- Lever in a motorcycle's rear suspension: two links pull it, it turns on the frame and pushes the shock.
- Datum: the shock's pivot. Angles run from the shock's axis, toward its upper end.
- Frame pivot: 100 mm at 70.5°. Link pivot: 61 mm at 108.5°. All axes are parallel.
- Clamped widths at shock, frame and links: 30, 38 and 80 mm. Each needs 1 mm of end play.
- Needle bearings, 24 mm outside and 16 mm long: one, one and two. A 3 mm grease seal of the same diameter closes each mouth.
- At the shock's pivot it works in a fork with a 30 mm gap, whose floor is 22 mm from the datum.
- Full bump: 8 kN from the shock, 12 kN from the links, about 8 kN at the frame. It swings 36°.
- Wet, salty, gritty.
- 20,000 a year.

Three parallel bores in one light, highly loaded lever call for a forging. I take 6061, treated to T6, then faced and bored in one set-up so that the axes stay parallel.

The body is 24 mm thick and symmetrical about its parting plane, with 2 to 3° of draft outside and 6° in the pockets. Pockets 8 mm deep on each side leave an 8 mm web between a 6 mm rim and a 7 mm rib, so the metal stays at the edges, where bending needs it.

The bosses are faced to 29, 37 and 79 mm, 1 mm less than the clamped widths. Straight 23.97 mm bores press-fit the bearings, with 30° lead-ins for the seals. The worst bearing presses on its seat with 8,000 / (24 × 16) = 21 MPa.

The shock end has a 17 mm radius, which clears the fork's floor by 5 mm. The other two bosses are 36 mm across at the parting plane. Small lugs stand beside them.

CAD program (FreeCAD, mm):

```python
"""Rocker."""

import math
import FreeCAD as App
import Part
from FreeCAD import Vector


def polar(radius, angle):
    return Vector(radius * math.cos(math.radians(angle)), radius * math.sin(math.radians(angle)), 0)


def tan(angle):
    return math.tan(math.radians(angle))


ORIGIN, Z = Vector(0, 0, 0), Vector(0, 0, 1)
MOUNT_GAP = 30
DRAFT, FORGE_DRAFT = 2, 3
LEAD_IN, LEAD_ANGLE = 0.5, 30  # at the mouth of each bore that takes a seal or a bearing
LEAD_L = LEAD_IN / tan(LEAD_ANGLE)
FRAME_ARM, FRAME_ANGLE, LINK_ARM, LINK_ANGLE = 100, 70.5, 61, 108.5
SHOCK_PIVOT, FRAME_PIVOT, LINK_PIVOT = Vector(0, 0, 0), polar(FRAME_ARM, FRAME_ANGLE), polar(LINK_ARM, LINK_ANGLE)
FRAME_GAP, LINK_GAP, END_PLAY = 38, 80, 1
PIVOTS = [(SHOCK_PIVOT, MOUNT_GAP), (FRAME_PIVOT, FRAME_GAP), (LINK_PIVOT, LINK_GAP)]
ROCKER_T, ROCKER_END, ROCKER_BACK, ROCKER_HOLLOW, ROCKER_BOSS_D, ROCKER_PAD_D = 24, 17, 14, 100, 36, 30
RIM, RIB, RIB_ANGLE, POCKET_DEPTH = 6, 7, -20, 8
LUG_D, LUG_OUT, LUGS = 9, 18, [(FRAME_PIVOT, 178, 18), (FRAME_PIVOT, 262, 18), (LINK_PIVOT, 240, 35), (LINK_PIVOT, -10, 30)]
BEARING_D = 24
BEARING_SEAT = BEARING_D - 0.03


def bearing_seat(gap):
    """The cutter for a bearing bore, its two lead-ins and the faces of its boss."""
    r, z, far = BEARING_SEAT / 2, (gap - END_PLAY) / 2, ROCKER_BOSS_D / 2 + 2
    side = [(r, z - LEAD_L), (r + LEAD_IN, z), (far, z), (far, LINK_GAP), (0, LINK_GAP)]
    points = [Vector(x, 0, y) for x, y in side + [(x, -y) for x, y in reversed(side)]]
    return Part.Face(Part.makePolygon(points + points[:1])).revolve(ORIGIN, Z, 360)


def round_top(solid, radius):
    top = max(solid.Faces, key=lambda face: face.CenterOfMass.z)
    return solid.makeFillet(radius, top.Edges)


def boss(d, height, edge, angle=DRAFT, seam=0):
    cone = Part.makeCone(d / 2, d / 2 - height * tan(angle), height)
    return round_top(cone, edge).rotated(ORIGIN, Z, seam)


def slab(wire, height, edge, angle=DRAFT):
    top = Part.Face(wire).makeOffset2D(-height * tan(angle)).Wires[0]
    prism = Part.makeLoft([wire, top.translated(Vector(0, 0, height))], True, True)
    return round_top(prism, edge)


def blend_boss(body, at, d, radius):
    """Fillets the edges where a boss meets the slab, above the parting plane."""

    def at_foot(edge):
        points = edge.discretize(3)
        return 0.1 < max(p.z for p in points) < ROCKER_T / 2 + 0.1 and all(
            abs(math.hypot(p.x - at.x, p.y - at.y) - d / 2 + p.z * tan(FORGE_DRAFT)) < 0.01 for p in points
        )

    return body.makeFillet(radius, [edge for edge in body.Edges if at_foot(edge)])


def blend_pocket(body, pocket, radius):
    """Fillets the mouth of a pocket."""

    def at_mouth(edge):
        return abs(edge.CenterOfMass.z - ROCKER_T / 2) < 0.001 and edge.distToShape(pocket)[0] < 0.01

    return body.makeFillet(radius, [edge for edge in body.Edges if at_mouth(edge)])


def direction(v):
    return math.degrees(math.atan2(v.y, v.x))


def arc(center, radius, start, end):
    points = [center + polar(radius, angle) for angle in (start, (start + end) / 2, end)]
    return Part.Arc(*points).toShape()


def disc(center, radius):
    # turned so that the seam of the circle stays clear of the pockets
    return Part.Face(Part.Wire(Part.makeCircle(radius, center))).rotated(center, Z, 180)


def rocker_outside(stock=0):
    """The rocker before it is bored, with stock on the faces of its bosses."""
    end, back, hollow = ROCKER_END, ROCKER_BACK, ROCKER_HOLLOW
    left = LINK_ANGLE + math.degrees(math.acos((end - back) / LINK_ARM))
    top = direction(FRAME_PIVOT - LINK_PIVOT) + 90
    right = FRAME_ANGLE - math.degrees(math.acos((FRAME_ARM**2 + (hollow + end) ** 2 - (hollow + back) ** 2) / (2 * FRAME_ARM * (hollow + end))))
    hollow_center = polar(hollow + end, right)
    foot = direction(FRAME_PIVOT - hollow_center)
    outline = Part.Wire([
        arc(SHOCK_PIVOT, end, left, right + 360),
        arc(hollow_center, hollow, right + 180, foot),
        arc(FRAME_PIVOT, back, foot - 180, top),
        Part.LineSegment(FRAME_PIVOT + polar(back, top), LINK_PIVOT + polar(back, top)).toShape(),
        arc(LINK_PIVOT, back, top, left),
        Part.LineSegment(LINK_PIVOT + polar(back, left), polar(end, left)).toShape(),
    ])
    # the pockets are drawn smaller by their corner radius, then offset outward to round the corners
    corner = 3.5
    rib_w = RIB + 2 * corner
    rib = Part.makePlane(FRAME_ARM, rib_w, Vector(-FRAME_ARM / 2, -rib_w / 2, 0))
    pockets = Part.Face(outline).makeOffset2D(-RIM - corner).cut([
        disc(SHOCK_PIVOT, end + corner),
        disc(LINK_PIVOT, ROCKER_BOSS_D / 2 + 4 + corner),
        disc(FRAME_PIVOT, ROCKER_BOSS_D / 2 + 4 + corner),
        rib.rotated(ORIGIN, Z, RIB_ANGLE).translated(LINK_PIVOT),
    ])
    body = slab(outline, ROCKER_T / 2, 1.5)
    for (at, gap), d, seam in zip(PIVOTS, (ROCKER_PAD_D, ROCKER_BOSS_D, ROCKER_BOSS_D), (270, 30, 160)):
        body = body.fuse(boss(d, (gap - END_PLAY) / 2 + stock, 0.8, FORGE_DRAFT, seam).translated(at)).removeSplitter()
        if d == ROCKER_BOSS_D:
            body = blend_boss(body, at, d, 3)
    for face in pockets.Faces:
        mouth = face.makeOffset2D(corner).Wires[0]
        pocket = slab(mouth, POCKET_DEPTH + 1, 2.5, 3 * DRAFT).mirror(ORIGIN, Z).translated(Vector(0, 0, ROCKER_T / 2 + 1))
        body = blend_pocket(body.cut(pocket), pocket, 0.8)
    for at, angle, height in LUGS:
        lug = boss(LUG_D, height, 1, FORGE_DRAFT, seam=angle + 180)
        body = body.fuse(lug.translated(at + polar(LUG_OUT, angle))).removeSplitter()
    return body.fuse(body.mirror(ORIGIN, Z)).removeSplitter()


rocker = rocker_outside(stock=1)
for at, gap in PIVOTS:
    rocker = rocker.cut(bearing_seat(gap).translated(at))

result = rocker
Part.show(result)
```
